Between a patient's shin and the hard guard of an exoskeleton we need a soft lining. The guard is 140 mm tall. Its inner face has a flat 22 mm wide in the middle, then curves back at a 50 mm radius through 44° on each side and ends in straight wings of 24 mm. A nut flange 19 mm across and 1.5 mm thick stands on the middle of that face. The lining is sewn in with its middle 10 mm below the guard's. The guard presses on the shin with 367 N in normal use and 820 N at the drive's peak, for up to an hour. Edge tape 5 mm wide is sewn all round, and 200 are needed each year.

Spread over the guard's height and its projected width of about 126 mm, 367 N is 21 kPa, and the peak is 46 kPa. That is bearable on a shin as long as no hard edge digs in, so the lining must reach past the guard everywhere.

I make it 180 mm tall. Sewn 10 mm low, it stands 10 mm above the guard and 30 mm below. It curves through 62° on each side, against the guard's 44°, and ends in 30 mm wings, so the guard's side edges are covered too.

Padded fabric 5 mm thick covers the 1.5 mm nut flange. Its outer radius is 50 mm, to lie flat in the guard's middle and bends, and its inner radius is 45 mm. Past 44° it curves on while the guard runs straight, so at rest it stands 5 mm off the ends of the guard's wings; the fabric gives, and the shin presses it back against them. The corners have a 20 mm radius, which lets the edge tape run round without folds. It is die-cut flat, then shaped over a form.

The model, in build123d:

```python
"""Shin pad.

Its height runs along y, with y = 0 at its own middle, 10 from the guard's. The flat of the guard's inner face
lies at x = -84, centred on z = -93; the shin is on the +x side.
"""

from math import cos, radians, sin
from build123d import *

LINK_Z = 12  # axis of the exoskeleton's leg tube; z = 0 is the output face of the knee's drive
CUFF_CLAMP_W = 38
CUFF_FACE = LINK_Z - CUFF_CLAMP_W / 2
SHIN_ARM_T = 10
BAND_T = 5
SHELL_T = 3
SHIN_LOOP = (14, 60, 22, 60)
SHIN_PAD_H = 180
SHIN_PAD_T = 5
SHIN_FRONT, SHIN_Z = -87, CUFF_FACE - SHIN_ARM_T - BAND_T
SHIN_MIDDLE = SHIN_Z - SHIN_LOOP[1] - SHIN_LOOP[2] / 2


def polar(r, angle):
    return r * cos(radians(angle)), r * sin(radians(angle))


def walk(start, heading, moves, aside=0):
    """The straights (two points) and bends (three) of a strip. A move is a length, or (angle, radius) with left turns positive."""
    here, parts = Vector(start), []
    for move in moves:
        right = Vector(polar(1, heading - 90))
        if isinstance(move, tuple):
            angle, r = move[0], move[1] if move[0] > 0 else -move[1]
            centre = here - right * r
            parts.append([centre + Vector(polar(r + aside, heading - 90 + angle * k / 2)) for k in range(3)])
            heading += angle
            here = centre + Vector(polar(r, heading - 90))
        else:
            there = here + Vector(polar(move, heading))
            parts.append([here + right * aside, there + right * aside])
            here = there
    return parts


def strip(plane, start, heading, moves, t):
    """The section of a folded or rolled strip; its thickness lies to the right of the path."""
    near, far = walk(start, heading, moves), walk(start, heading, moves, t)
    with BuildSketch(plane) as sketch:
        with BuildLine():
            for points in near + far + [[near[0][0], far[0][0]], [near[-1][-1], far[-1][-1]]]:
                Line(*points) if len(points) == 2 else ThreePointArc(*points)
        make_face()
    return sketch.sketch


def end_corners(part, t, width):
    """The short edges at the four corners of a strip."""
    ends = [f for f in part.faces().filter_by(GeomType.PLANE) if sorted(round(e.length, 3) for e in f.edges()) == [t, t, width, width]]
    return ShapeList(e for f in ends for e in f.edges() if abs(e.length - t) < 0.001)


def rounded_strip(plane, start, heading, moves, t, width, r, grow=0):
    """A curved pad with round corners, larger all round by grow."""
    start = Vector(start) - Vector(polar(grow, heading))
    with BuildPart() as part:
        extrude(strip(plane, start, heading, [moves[0] + grow, *moves[1:-1], moves[-1] + grow], t), width / 2 + grow, both=True)
        fillet(end_corners(part, t, width + 2 * grow), r + grow)
    return part.part


def shin_curve(inset, t, r, angle, wing, height, corner):
    """The arguments of rounded_strip for a pad that curves back on both sides of the shin."""
    half = walk((SHIN_FRONT + inset + t, SHIN_MIDDLE), 90, [SHIN_LOOP[2] / 2, (-angle, r), wing])
    return Plane.XZ, half[-1][-1], 270 - angle, [wing, (angle, r), SHIN_LOOP[2], (angle, r), wing], t, height, corner


SHIN_PAD = shin_curve(SHELL_T, SHIN_PAD_T, 45, 62, 30, SHIN_PAD_H, 20)

result = rounded_strip(*SHIN_PAD)
```
